A camera on a robot's wrist sits in a milled case that is open at the back for wiring. This part closes it.
- Datum: the middle of the rim's long straight edge, with x across the rim.
- The rim is 33 mm (x = 0 to 33) by 93.5 mm, with corners of 14.2 mm radius and a 1.8 mm wall.
- Four M2 threads, 5 mm deep, at x = −2.5 and 29.5, y = ±25.5. The two at x = −2.5 stand on ears 7 mm wide that reach out to x = −6.3.
- The arm that carries the case butts on the rim's edge at x = 0, from y = −11 to 11, and stands 0.8 mm past the rim on the lid's side.
- The case is vented, so no seal is asked for.
- Hands guide the wrist here: nothing may stick out or feel sharp.
- It comes off whenever the camera's lead is changed.
- 1,000 a year.

It only has to cover and be pleasant to touch, so a flat plate cut from 5052 sheet is enough. The outline follows the rim and its two ears, and no edge is left standing over the case. Only between the ears is it set back 0.2 mm, to x = 0.2. Flush with the rim it would meet the case's arm with no gap, and a plate cut 0.1 mm too large would bind there.

Thickness comes from the screws. An M2 countersunk head, set 0.1 mm under the face, needs a cone 1.1 mm deep below a 4.7 mm mouth. In 2.5 mm sheet that leaves 1.4 mm of straight hole under the head, so it isn't a knife edge that pulls through. With M2×6 screws about 3.6 mm reach into the case, inside its 5 mm of thread.

The outer edge has a 0.8 mm bevel all round, for the hand that guides the wrist. Four screws and no glue or clips keep the lead easy to reach.

The model, in build123d:

```python
"""Camera lid. The brief's datum lies at x = 60 here; the outer face is z = 0, and the face at z = 2.5 lies on the rim."""

from build123d import *

class Sizes:
    """The sizes of a hole."""

    def __init__(self, at, along, d, depth, thread, pitch, sink, ream, flat, blind, drill):
        self.at, self.along, self.d, self.depth = at, along, d, depth
        self.thread, self.pitch, self.sink, self.drill = thread, pitch, sink, drill
        self.ream, self.flat, self.blind = ream, flat, blind


COARSE = {2: 0.4, 2.5: 0.45, 3: 0.5, 4: 0.7, 5: 0.8}  # ISO 261
CLEAR = {2: 2.4, 2.5: 2.9, 3: 3.4, 4: 4.5}  # ISO 273
SUNK_HEAD = 2.24  # ISO 10642, times the thread
SINK = 0.1  # a countersunk head lies this far under its face
CASE_BACK = 60
CASE_FRONT = 93
CASE_L = 93.5
CASE_R = 14.2
CASE_LID = 2.5
LID_BEVEL = 0.8
ARM_GAP = 0.2  # between the lid's edge and the case's arm
CASE_SCREWS, CASE_EAR = [(x, y) for x in (57.5, 89.5) for y in (-25.5, 25.5)], 3.5


def half_section(points, plane=Plane.XY):
    """The face through points (r, z) that is revolved about the plane's normal."""
    return Face(Wire.make_polygon([plane.from_local_coords((r, 0, z)) for r, z in points]))


def hole(at, along, d, depth, thread=0, pitch=None, sink=0, ream=False, flat=False, blind=False):
    """A hole from "at". With "thread" it is tapped so deep, and d is the thread's size. A blind reamed hole is drilled 1 deeper."""
    pitch = pitch or COARSE.get(d)
    return Sizes(at=Vector(at), along=Vector(along), d=d, depth=depth, thread=thread, pitch=pitch, sink=sink, ream=ream, flat=flat, blind=blind,
                 drill=round(d - pitch, 2 if d < 3 else 1) if thread else round(d - 0.2, 1) if ream else d)


def drill(holes):
    """Cuts the holes from the piece that is being built."""
    cutters = []
    for h in holes:
        mouth = [(h.sink / 2, -0.1), (h.sink / 2, 0), (h.d / 2, (h.sink - h.d) / 2)] if h.sink else [(h.d / 2, -0.1)]
        wall = [(h.d / 2, h.thread), (h.drill / 2, h.thread), (h.drill / 2, h.depth)] if 0 < h.thread < h.depth else [(h.d / 2, h.depth)]
        wall += [(h.drill / 2, h.depth), (h.drill / 2, h.depth + 1)] * h.blind
        plane = Plane(h.at, z_dir=h.along)
        cutters.append(Solid.revolve(half_section([(0, -0.1), *mouth, *wall, (0, wall[-1][1])], plane), 360, Axis(h.at, h.along)))
    add(cutters, mode=Mode.SUBTRACT)


def sunk(size):
    return SUNK_HEAD * size + 2 * SINK


def case_outline(taper=0, inset=0):
    with BuildSketch() as outline:
        with Locations(((CASE_BACK + taper + CASE_FRONT) / 2, 0)):
            RectangleRounded(CASE_FRONT - CASE_BACK - taper - 2 * inset, CASE_L - 2 * inset, CASE_R - inset)
    return outline.sketch


def lid_plan():
    """The case's outline with the two screw ears on its back; between them the edge keeps clear of the arm."""
    with BuildSketch() as plan:
        add(case_outline())
        with Locations((CASE_BACK, 0)):
            Rectangle(2 * ARM_GAP, CASE_SCREWS[1][1] - CASE_SCREWS[0][1], mode=Mode.SUBTRACT)
        with Locations([(x + 2, y) for x, y in CASE_SCREWS[:2]]):
            SlotCenterToCenter(4.6, 2 * CASE_EAR)
        fillet([v for v in plan.vertices() if abs(v.X - CASE_BACK) < ARM_GAP + 1e-6 and abs(v.Y) < CASE_L / 2 - CASE_R - 1], 2.6)
    return plan.sketch


def camera_lid_holes():
    return [hole((x, y, 0), (0, 0, 1), CLEAR[2], CASE_LID, sink=sunk(2)) for x, y in CASE_SCREWS]


with BuildPart() as part:
    extrude(lid_plan(), CASE_LID)
    chamfer(part.edges().group_by(Axis.Z)[0], LID_BEVEL)
    drill(camera_lid_holes())

result = part.part
```
